- End piece of a robot wrist: carries the tool and passes its load to a force sensor behind.
- Datum: tool face z = 0, +z toward the wrist, 0° at the connector.
- Tool side, ISO 9409-1-50-4-M6: 63 mm spigot, 31.5 mm H7 recess, four M6 at 45° on a 50 mm circle, 6 mm H7 pin hole on it at 0°. Tools change often.
- Sensor hub: 28 mm across, face at z = 16, four M4 at 45° on a 20 mm circle, 3 mm pin on it at 0°.
- The sensor's spokes start at z = 18. Its ring, 69.8 mm across, ends at z = 42.4, where a wider lip begins. Only a 1.5 mm O-ring may touch there, in a groove of 68 mm root at z = 38.
- M8 connector, radial at z = 30: fitted from inside through an 11.5 mm window in the sensor's ring, flat-sided barrel, 10.5 mm collar, ring nut outside.
- Load: 5 kg, peaks of 34 Nm. Dust and splashes.
- 4,000 a year.

Nearly everything here is round about one axis, so I turn it from 6061, mill the holes, tumble and anodise it. Aluminium threads would wear with frequent tool changes, so the four holes are tapped M10 × 1.25 for bought steel inserts with M6 inside.

The load must pass only through the hub. A 1 mm deep pilot centres it, and the floor around lies at z = 17, 1 mm clear of the spokes. The bore is 70.4 mm: 0.3 mm clear of the sensor's ring all round, and it squeezes the O-ring from 1.5 to 1.2 mm. The rim stops at z = 42.1, 0.3 mm short of the lip. Outside it is 75 mm across, which leaves a 2.3 mm wall.

At the connector the wall is faced flat on both sides to 1.7 mm, so collar and nut seat squarely. A flat in the hole keeps the connector from turning. Between recess and hub 10 mm of metal remain, enough for blind M4 threads 7.1 mm deep.

The part in CadQuery (millimetres):

```python
"""Tool flange."""

import math
import cadquery as cq

WRIST_2 = 99.7
WRIST_3 = 99.6
LEAD_IN = 0.5
SLIP = 0.02
PITCH = {2: 0.4, 3: 0.5, 4: 0.7, 5: 0.8, 6: 1, 8: 1.25}


class SMALL:
    """The wrist joint behind the sensor. Only its seam counts here: it sets the height at which the sensor's lip begins."""
    shoulder = 42.5
    # inside
    seam = shoulder - WRIST_2


TOOL_R, TOOL_SPIGOT, TOOL_RECESS, TOOL_CIRCLE, TOOL_PIN = 37.5, (31.5, 6.5), (15.75, 6), 25, (6, 7)
INSERT = (10, 9)
INSERT_PITCH = 1.25
INSERT_THREAD = 11.2
TOOL_TOP = WRIST_3 + SMALL.seam
TOOL_FLOOR, TOOL_BORE, TOOL_SOCKET_AT, TOOL_SOCKET_SEAT, SENSOR_GAP = 17, 35.2, 30, 37, 0.3
SOCKET = (8, 5.5)
SOCKET_FACE = 12
SOCKET_FLAT = 3.4
SOCKET_PLAY = 0.1
SOCKET_WALL = 1.7
SOCKET_BACK_FACE = 11
SENSOR_HUB = 14
SENSOR_CIRCLE = 10
SENSOR_PILOT = 1
SENSOR_THREAD = 7.1
SENSOR_PIN = (3, 6)


def turned(*points):
    """A solid of revolution from a half section through (radius, height) points."""
    return cq.Workplane("XZ").polyline(points).close().revolve(360, (0, 0), (0, 1))


def spaced(count, start=0):
    return [start + 360 * k / count for k in range(count)]


def around(radius, angles, z=0):
    return [(radius * math.cos(math.radians(angle)), radius * math.sin(math.radians(angle)), z) for angle in angles]


def drill_depth(d, thread, pitch=None):
    return thread + 2 * (pitch or PITCH[d])


def tapped(d, thread, pitch=None):
    """A blind tapped hole down from z = 0, with its core hole and the drill's point."""
    core, deep = (d - (pitch or PITCH[d])) / 2, drill_depth(d, thread, pitch)
    return turned((0, 0), (d / 2, 0), (d / 2, -thread), (core, -thread), (core, -deep), (0, -deep - core * math.tan(math.radians(20))))


def tool_bolts(z):
    return around(TOOL_CIRCLE, spaced(4, 45), z)


def sensor_screws(z):
    return around(SENSOR_CIRCLE, spaced(4, 45), z)


def sensor_pins(z):
    """The hub's pilot centres the flange, and one pin clocks it."""
    return around(SENSOR_CIRCLE, [0], z)


def tool_socket():
    return cq.Workplane(cq.Plane(origin=(TOOL_SOCKET_SEAT, 0, TOOL_SOCKET_AT), xDir=(0, 0, -1), normal=(1, 0, 0)))


def socket_barrel(play):
    """The tool socket's barrel, with the flat that keeps it from turning."""
    r, flat = SOCKET[0] / 2 + play, SOCKET_FLAT + play
    half = math.sqrt(r**2 - flat**2)
    return (
        tool_socket()
        .workplane(offset=-3)
        .moveTo(flat, -half)
        .threePointArc((-r, 0), (flat, half))
        .close()
        .extrude(6)
        .edges("|X")
        .fillet(1.6)
    )


def tool_flange_section():
    """Outside and recess from the face, and the inside from the wrist."""
    (spigot, step), (recess, deep), top, pilot = TOOL_SPIGOT, TOOL_RECESS, TOOL_TOP - SENSOR_GAP, SENSOR_HUB + SLIP
    return ([(spigot - 1, 0), (spigot, 1), (spigot, step), (TOOL_R - 2, step), (TOOL_R, step + 2), (TOOL_R, top)],
            [(recess + 1, 0), (recess, 1), (recess, deep), (0, deep)],
            [(TOOL_BORE + LEAD_IN, top), (TOOL_BORE, top - 1), (TOOL_BORE, TOOL_FLOOR), (pilot, TOOL_FLOOR), (pilot, TOOL_FLOOR - SENSOR_PILOT), (0, TOOL_FLOOR - SENSOR_PILOT)])


outside, recess, inside = tool_flange_section()
flange = turned(*reversed(recess), *outside, *inside)

insert_hole = tapped(INSERT[0], INSERT_THREAD, INSERT_PITCH).rotate((0, 0, 0), (1, 0, 0), 180)
for place in tool_bolts(0):
    flange = flange.cut(insert_hole.translate(place))
flange = flange.cut(cq.Workplane("XY").center(TOOL_CIRCLE, 0).circle(TOOL_PIN[0] / 2).extrude(TOOL_PIN[1]))

screw_hole = tapped(4, SENSOR_THREAD)
for place in sensor_screws(TOOL_FLOOR - SENSOR_PILOT):
    flange = flange.cut(screw_hole.translate(place))
for place in sensor_pins(TOOL_FLOOR - SENSOR_PILOT):
    flange = flange.cut(cq.Workplane("XY", origin=place).circle(SENSOR_PIN[0] / 2 + SLIP).extrude(-SENSOR_PIN[1]))

flange = flange.cut(tool_socket().circle(SOCKET_FACE / 2).extrude(2))
# flat seat of the socket's collar and seal
flange = flange.cut(tool_socket().workplane(offset=-SOCKET_WALL).circle(SOCKET_BACK_FACE / 2).extrude(-2))
flange = flange.cut(socket_barrel(SOCKET_PLAY))

result = flange
```
